- Job: keep solder tails on the back of a circuit board from touching the aluminium plate behind it.
- Datum, mm: x from the card's top edge, y from the board's front end.
- Plate: x 2.6–96, flat over y 0.6–264.4 and bent up into a lip in front of that, with a recess at y 148.3, 18.5 wide at its floor and 3.2 deep, in the x 96 edge.
- The tails end 1.05 above the plate.
- The part is glued to the plate.
- Round dimples, 9.5 wide at their base, rise from the plate at (14.5,31), (49.3,31), (84.1,31), (37,250) and (84.1,250), and at x 14.5/84.1, y 71/153.
- Memory chips must reach the plate through thermal pads: x 24.4–74.2, y 69.5–154.5, and x 6.8–91.8, y 93.4–130.6. A clamp spring works between them. Nothing may lie there.
- Flame class V-0.
- 100,000 a year.

With about 1 mm between tails and plate, a thin sheet is enough: polycarbonate V0, 0.2 mm, cut with a steel-rule die. It still leaves 0.85 mm of air under the tails.

The outline stays 0.2 mm inside the plate's sides, and further in at the ends. That is too little at the sides: the clearance round the dimples lets the sheet be laid 0.5 mm off, so a side edge can stick out by 0.3 mm. Before it is made, the outline must move in to 0.7 mm from the plate's sides.

One large opening of 80.1 x 94 mm frees the spring, most of the memory and the four inner dimples together. That is simpler to cut than separate holes with thin bridges. A second rectangle, 86 x 39.8 mm, widens it for the memory chips at the sides. The other five dimples get 10.5 mm holes, 0.5 mm clear all round.

The narrowest strip is left beside the latch recess. It is 3.25 mm wide, and 2.75 mm once the outline moves in, still enough to cut and handle without tearing.

CAD program (CadQuery, mm):

```python
"""Backplate film."""

from math import radians, tan
import cadquery as cq

WIDTH = 98.6
REAR = 266.7
MID = WIDTH / 2
NOTCH_Y, NOTCH_FLOOR, NOTCH_DEPTH, NOTCH_BEVEL = 148.3, 15.5, 3.2, 30
BOARD_Z = 2.65
BOARD_INSET = 2.6
BOARD_REAR = REAR - 2.3
GPU_Y = 112
MEMORY = (12, 14)
MEMORY_PITCH = 12.6
MEMORY_OFF = 35.5
BOARD_SCREW_X = 34.8
BOARD_SCREWS = [(MID + i * BOARD_SCREW_X, y) for i in (-1, 1) for y in (31, GPU_Y - 41, GPU_Y + 41)]
BOARD_SCREWS += [(MID, 31), (37, 250), (MID + BOARD_SCREW_X, 250)]
BACK_T = 0.8
DIMPLE_D = 5.8
FILM_T = 0.2
DIMPLE_H = BOARD_Z - BACK_T


def notch(inset=0, wall=0):
    """Corners of the bevelled notch for the slot's latch, on an edge that lies inset from the slot side."""
    x, half = WIDTH - inset, NOTCH_FLOOR / 2 + wall
    run = NOTCH_DEPTH * tan(radians(NOTCH_BEVEL))
    return [(x, NOTCH_Y - half - run), (x - NOTCH_DEPTH, NOTCH_Y - half), (x - NOTCH_DEPTH, NOTCH_Y + half), (x, NOTCH_Y + half + run)]


def card_plate(inset, front, rear, wall=0, r=1):
    """The card's outline with its notch, as thick as the film."""
    points = [(inset, front), (WIDTH - inset, front), *notch(inset, wall), (WIDTH - inset, rear), (inset, rear)]
    return cq.Workplane("XY").polyline(points).close().extrude(FILM_T).edges("|Z").fillet(r)


def window(width, length, r):
    """A rounded opening around the GPU."""
    return cq.Workplane("XY").center(MID, GPU_Y).rect(width, length).extrude(FILM_T).edges("|Z").fillet(r)


dimple = DIMPLE_D / 2 + DIMPLE_H + 0.5
film = (
    card_plate(BOARD_INSET + 0.2, 2, BOARD_REAR - 1, 2)
    # open under the memory and the spring plate
    .cut(window(2 * (BOARD_SCREW_X + dimple), 94, 3))
    .cut(window(2 * MEMORY_OFF + MEMORY[1] + 1, 3 * MEMORY_PITCH + 2, 1))
)
dimples = (
    cq.Workplane("XY")
    .pushPoints([(x, y) for x, y in BOARD_SCREWS if abs(y - GPU_Y) > 50])
    .circle(dimple)
    .extrude(FILM_T)
)

result = film.cut(dimples)
```
